In a robot's forearm this adapter joins a hollow motor to the reducer that rolls the wrist, and centres both in the forearm's bulkhead. From the reducer's face as zero, the reducer is 93 mm across with a 56 × 3 mm spigot, six M5 screws on 82 mm and a 5 mm dowel, which pass on into the bulkhead at 8 mm, where the bore is 70 mm; the motor's face is at 13 mm, with a 34 × 2.5 mm spigot, a 28 mm shaft collar and four M4 threads on a 46 mm circle, but no flange to put screws through from behind. Peak torque is 74 Nm, grease must stay in the reducer, and 1,500 are made a year.

Because the motor has only threads in its face, its screws must go in from the reducer's side, before the reducer is fitted. That decides the shape of an otherwise plain turned piece in 6061.

The recess for the reducer's spigot is 3.3 mm deep. In its floor are four 8 mm counterbores, another 5.2 mm deep. With a 1 mm sealing washer under it, a 4 mm screw head ends 0.2 mm below the floor, clear of the reducer.

The washers are needed because the screws lie outside the motor's O-ring, whose step is 36.6 mm across, so grease could otherwise run down the holes. A second O-ring step, for a 1.5 mm cord, seals the reducer's spigot.

The 8 mm rim is clamped by the six M5 screws and carries the joint's torque. Behind it a 70 mm spigot, 5 mm long, centres the drive. The 30 mm hole clears the shaft collar by 1 mm all round.

CAD program (FreeCAD, mm):

```python
"""Roll adapter."""

import math
import FreeCAD as App
import Part
from FreeCAD import Vector

Z = Vector(0, 0, 1)

CLEAR = {3: 3.4, 4: 4.5, 5: 5.5, 6: 6.6, 8: 9, 10: 11}
LEAD = 0.5  # lead-in chamfer of every seat and spigot
PLAY = 0.04  # comes off the spigot of a pilot
SLIP = 0.03  # play of a dowel in the piece that comes off


def circle(z, pcd, count, start=0):
    angles = [math.radians(start + 360 * k / count) for k in range(count)]
    return [Vector(pcd / 2 * math.cos(a), pcd / 2 * math.sin(a), z) for a in angles]


def drilled(at, d, depth):
    return [Part.makeCylinder(d / 2, depth, p, -Z) for p in at]


def slipped(at, d, depth):
    """Reamed over size, for a dowel that is pressed into the mating piece."""
    return drilled(at, d + SLIP, depth)


def ring_step(d, cord, z, way):
    """Profile of a pilot bore's mouth with the step for an O-ring: squeezed 20%, filled 75%."""
    return [(d / 2 + 1.3 * cord, z), (d / 2 + 1.3 * cord, z - way * 0.8 * cord),
            (d / 2 + 0.3, z - way * 0.8 * cord), (d / 2, z - way * (0.8 * cord + 0.3))]


# Motor 200
MOTOR_PILOT, MOTOR_PCD, MOTOR_SCREW = 34, 46, 4
MOTOR_SPIGOT = 2.5

# Reducer 4
REDUCER_D, REDUCER_SPIGOT, REDUCER_SPIGOT_HIGH = 93, 56, 3
REDUCER_PCD, REDUCER_SCREW, REDUCER_SCREWS = 82, 5, 6
REDUCER_PIN = 5

ADAPTER_4, ADAPTER_4_RIM, ADAPTER_4_PILOT, ADAPTER_4_SEATS = 13, 8, 70, 8.5
HOLE = 30


def adapter_profile():
    """Reducer's face at z = 0, motor's at -thick."""
    thick, rim = ADAPTER_4, ADAPTER_4_RIM
    r, spigot, low = REDUCER_SPIGOT / 2, (ADAPTER_4_PILOT - PLAY) / 2, MOTOR_SPIGOT + 0.3 - thick
    floor = -REDUCER_SPIGOT_HIGH - 0.3
    return [
        (REDUCER_D / 2, 0), (REDUCER_D / 2, -rim), (spigot, -rim),
        (spigot, LEAD - thick), (spigot - LEAD, -thick),
        *ring_step(MOTOR_PILOT, 1, -thick, -1),
        (MOTOR_PILOT / 2, low), (HOLE / 2, low),
        (HOLE / 2, floor), (r, floor),
        *ring_step(REDUCER_SPIGOT, 1.5, 0, 1)[::-1],
    ]


points = [Vector(x, 0, z) for x, z in adapter_profile()]
profile = Part.Face(Part.makePolygon(points + points[:1]))
body = profile.revolve(Vector(0, 0, 0), Z, 360)

seat = -REDUCER_SPIGOT_HIGH - 0.3
cuts = [
    # reducer screws
    *drilled(circle(0, REDUCER_PCD, REDUCER_SCREWS), CLEAR[REDUCER_SCREW], ADAPTER_4_RIM),
    # reducer pin, between two of the flange's screws, and of their size
    *slipped(circle(0, REDUCER_PCD, 1, 180 / REDUCER_SCREWS), REDUCER_PIN, ADAPTER_4_RIM),
    # motor screw heads
    *drilled(circle(seat, MOTOR_PCD, 4, 45), 8, ADAPTER_4_SEATS + seat),
    # motor screws
    *drilled(circle(-ADAPTER_4_SEATS, MOTOR_PCD, 4, 45), CLEAR[MOTOR_SCREW], ADAPTER_4 - ADAPTER_4_SEATS),
]
for tool in cuts:
    body = body.cut(tool)

result = body
Part.show(result)
```
